A servo motor drives a robot's gear wheel through this pinion. Measure everything from the shaft's shoulder, which is 35 mm across.

- Shaft: 28 mm across, ending 43 mm from the shoulder, with an 8 x 7 x 32 mm parallel key from 5 to 37 mm.
- Outer end: a 36 mm washer under an M10 bolt must clamp the pinion, not the shaft's end.
- Wheel: module 2, 20 degrees, 24 mm face centred at 33 mm. The pinion has 35 teeth.
- Load: 50 N m at every start and stop, in both directions, at up to 3,000 rpm.

The teeth run in the gearbox's lubricant. 5,000 a year.

At 50 N m the teeth carry 50 / 0.035 = 1,430 N. Root bending is mild: 1,430 / (24 × 2 × 0.37) = 80 MPa. Contact decides the steel. With one pair of teeth in mesh and a wheel no smaller than the pinion, it reaches about 600 MPa, too near the limit of an unhardened steel. So the pinion is turned and hobbed from 16MnCr5, case hardened, and its bore is ground to H7.

It is 45 mm long, so it stands 2 mm past the shaft's end and the washer bears on it. The teeth fill the outer 24 mm and are 74 mm over the tips. The rest is a 46 mm hub, which leaves 5 mm of steel over the keyway's corners and lets the hob run out freely. The tooth gaps are 0.1 mm wide of nominal for backlash. Chamfers of 0.5 mm at both mouths lead the bore onto the shaft.

The model, in FreeCAD:

```python
"""Pinion."""

import math
import FreeCAD as App
import Part
from FreeCAD import Vector

LEAD_IN = 0.5
KEY_W = 8
KEYWAY_H = 3.3
SHAFT_D = 28
MODULE, PINION_TEETH, PRESSURE_ANGLE, BACKLASH, PINION_L, PINION_FACE = 2, 35, 20, 0.1, 45, 24
PINION_TIP_D = MODULE * (PINION_TEETH + 2)
PINION_HUB_D = 46


def polar(radius, degrees):
    return radius * math.cos(math.radians(degrees)), radius * math.sin(math.radians(degrees))


def half_section(points):
    """The face of (radius, z) points that a round piece is revolved from, on the -x side so that the seam falls in a tooth gap."""
    corners = [Vector(-r, 0, z) for r, z in points]
    return Part.Face(Part.makePolygon(corners + corners[:1]))


def keyway(bore, length):
    """A hub's DIN 6885 keyway, along +x."""
    return Part.makeBox(bore / 2 + KEYWAY_H, KEY_W, length, Vector(0, -KEY_W / 2, 0))


def spline(points):
    curve = Part.BSplineCurve()
    curve.interpolate(points)
    return curve.toShape()


def tooth_gap():
    """One involute gap of the pinion, along +x."""
    pitch_r = MODULE * PINION_TEETH / 2
    base, root, past = pitch_r * math.cos(math.radians(PRESSURE_ANGLE)), pitch_r - 1.25 * MODULE, pitch_r + 1.25 * MODULE
    involute = lambda r: math.tan(math.acos(base / r)) - math.acos(base / r)
    half = lambda r: math.degrees((math.pi * MODULE / 2 + BACKLASH) / 2 / pitch_r + involute(r) - involute(pitch_r))
    flank = [polar(r, half(r)) for r in (base + (past - base) * (k / 6) ** 1.5 for k in range(7))]
    foot = polar(root, half(base))
    upper = [Vector(x, y, 0) for x, y in flank]
    lower = [Vector(x, -y, 0) for x, y in flank]
    foot_upper, foot_lower = Vector(foot[0], foot[1], 0), Vector(foot[0], -foot[1], 0)
    return Part.Face(Part.Wire([
        spline(lower),
        Part.makeLine(lower[-1], upper[-1]),
        spline(upper),
        Part.makeLine(upper[0], foot_upper),
        Part.makeLine(foot_upper, foot_lower),
        Part.makeLine(foot_lower, lower[0]),
    ]))


PINION_PROFILE = [
    (PINION_HUB_D / 2 - LEAD_IN, 0), (PINION_HUB_D / 2, LEAD_IN), (PINION_HUB_D / 2, PINION_L - PINION_FACE), (PINION_TIP_D / 2 - LEAD_IN, PINION_L - PINION_FACE),
    (PINION_TIP_D / 2, PINION_L - PINION_FACE + LEAD_IN), (PINION_TIP_D / 2, PINION_L - LEAD_IN), (PINION_TIP_D / 2 - LEAD_IN, PINION_L)]

# The bore, with a chamfer at both mouths
BORE_PROFILE = [
    (SHAFT_D / 2 + LEAD_IN, PINION_L), (SHAFT_D / 2, PINION_L - LEAD_IN),
    (SHAFT_D / 2, LEAD_IN), (SHAFT_D / 2 + LEAD_IN, 0)]

blank = half_section(PINION_PROFILE + BORE_PROFILE).revolve(Vector(0, 0, 0), Vector(0, 0, 1), 360)

gap = tooth_gap().extrude(Vector(0, 0, PINION_L))
gaps = [gap.rotated(Vector(0, 0, 0), Vector(0, 0, 1), (180 + 360 * i) / PINION_TEETH) for i in range(PINION_TEETH)]

result = blank.cut(gaps + [keyway(SHAFT_D, PINION_L)])
Part.show(result)
```
